Six equal supports hold the upper deck of an indoor service robot over its lower deck. The facing surfaces of the decks are 73 mm apart; both decks are 4 mm thick and have 9 mm holes for M8 screws. Taking the robot's vertical axis as datum, the supports stand at 60 mm to each side and 60 mm ahead and behind, and at 190 mm to each side and 100 mm behind. The inner four also carry the 6 mm foot of a tall mast, bolted down through the upper deck. A push on the mast, together with the screen's weight, puts up to 350 N of pull or thrust on one of them. The front two of these four and the outer two also pass through 26 mm holes in the floor of a plastic body shell, 30 to 33 mm above the lower deck, and take a kick on the shell there. The yearly need is 600.

The support has to keep two plates 73 mm apart and take pull as well as thrust, so it needs a thread at each end and broad, square faces. I turn it from 25 mm aluminium 6061-T6 bar to a length of 73 mm. With a 0.5 mm chamfer, each end bears on a 24 mm circle round the deck's 9 mm hole. That is about 390 mm², so 350 N presses with less than 1 MPa, and the wide foot keeps the mast from rocking. In the shell's 26 mm holes the bar has 0.5 mm of room all round. Even if the lower end alone held it, a kick of 1000 N at 33 mm up would bend it with less than 30 MPa, far below the alloy's yield point of about 240 MPa.

Both ends are tapped M8, 24 mm deep. That is three diameters, enough for a long thread in aluminium, and it takes screws of different lengths with or without the mast's foot under their heads. The two threads leave 25 mm of solid bar between them. Both ends are alike, so it can't be fitted upside down.

The model, in OpenSCAD:

```openscad
// Pillar. It stands on z = 0 about its own axis, not the robot's.

$fn = 96;

SLOT_TOP = 243;
CASTOR_H = 70;
PLATE_T = 4;
POST_L = 92;
PILLAR_D = 25;
BASE_TOP = CASTOR_H + PLATE_T;
LOWER_DECK_Z = BASE_TOP + POST_L;
LOWER_TOP = LOWER_DECK_Z + PLATE_T;
PILLAR_L = SLOT_TOP - LOWER_TOP;

d = PILLAR_D;
length = PILLAR_L;
thread = 8;
edge = 0.5;
eps = 0.01;

module post(d, length, c) {
    rotate_extrude()
        polygon([
            [0, 0],
            [d / 2 - c, 0],
            [d / 2, c],
            [d / 2, length - c],
            [d / 2 - c, length],
            [0, length]
        ]);
}

difference() {
    post(d, length, edge);
    translate([0, 0, -eps])
        cylinder(d = thread, h = 3 * thread + eps);
    translate([0, 0, length - 3 * thread])
        cylinder(d = thread, h = 3 * thread + eps);
}
```
